A quadcopter's arm is an open aluminium trough, and this part closes it into a box. 8,000 are needed a year.

Measured from the motor axis inboard and from the arm's underside up, in mm:
- The trough's top is at 2.5. It is 12 wide outside and 10 inside, and the hollow runs from 16 to 111.6.
- A step up to the motor pad stands at 13. The root ends at 132.1, with 3 mm corner radii.
- Clamping plates at the root need a total height of 3.0, and fences there stand 12.08 apart.
- M2.5 bolts pass at 114.6 and 128.6, and an M2 screw may reach up at 121.6.
- Full thrust is 3.2 N upward at the motor axis. The closed arm needs at least 1.2 N m².
- It sees rain and handling.

The cover works as the box's upper flange, so it should be as stiff as the trough and expand with it. I laser-cut it from 7075-T6 sheet, 0.46 mm thick, which leaves 0.04 mm for epoxy. Anodising prepares the surface for bonding. With this flange the arm reaches about 1.4 N m².

Thrust compresses the cover to about 30 MPa. Over the 10 mm hollow it would buckle only near 3.6 × 72,000 × (0.46 / 10)² = 550 MPa, so it needs no ribs.

At 11.2 mm wide it laps each side wall by 0.6 mm. The glue there carries about 1 MPa in shear. The cover also stays 0.4 mm inside the arm's edges, so a slightly crooked bond doesn't foul the fences.

It ends 0.2 mm short of the step. Three 2.7 mm holes clear the screws, and a 0.2 mm chamfer takes the sharpness off the upper edge.

The model, in OpenSCAD:

```openscad
// Arm skin. Bonded onto the trough with epoxy, and clamped by the root bolts.
//
// x = 0 is the motor axis, and inboard is -x. z = 0 is the cover's underside, 2.54 above the arm's underside.

$fn = 96;

ROTOR_X = 120;
ROTOR_Y = 86;
REACH = norm([ROTOR_X, ROTOR_Y]);
ARM_W = 12;
ARM_EDGE = 0.4;
SKIN_T = 0.46;
SKIN_END = 13;
SKIN_EDGE = 0.2;
ARM_ROOT = 15.5;
INNER_BOLT = 19;
OUTER_BOLT = 33;
BOLT_HOLE_D = 2.7;
LAMP_SCREW_R = 26;
ROOT_BOLTS = [[INNER_BOLT - REACH, 0], [OUTER_BOLT - REACH, 0]];
ROOT_THREAD = [LAMP_SCREW_R - REACH, 0];

ROOT_R = 3 - ARM_EDGE;
END_R = 0.5;
eps = 0.01;

// Two rounded corners at x, chamfered on top
module corners(x, r) {
    for (side = [-1, 1])
        translate([x, side * (ARM_W / 2 - ARM_EDGE - r), 0]) {
            cylinder(h = SKIN_T - SKIN_EDGE, r = r);
            cylinder(h = SKIN_T, r = r - SKIN_EDGE);
        }
}

module skin() {
    difference() {
        hull() {
            corners(ARM_ROOT + ARM_EDGE - REACH + ROOT_R, ROOT_R);
            corners(-SKIN_END - 0.2 - END_R, END_R);
        }
        for (p = concat(ROOT_BOLTS, [ROOT_THREAD]))
            translate([p[0], p[1], -eps])
                cylinder(h = SKIN_T + 2 * eps, d = BOLT_HOLE_D);
    }
}

skin();
```
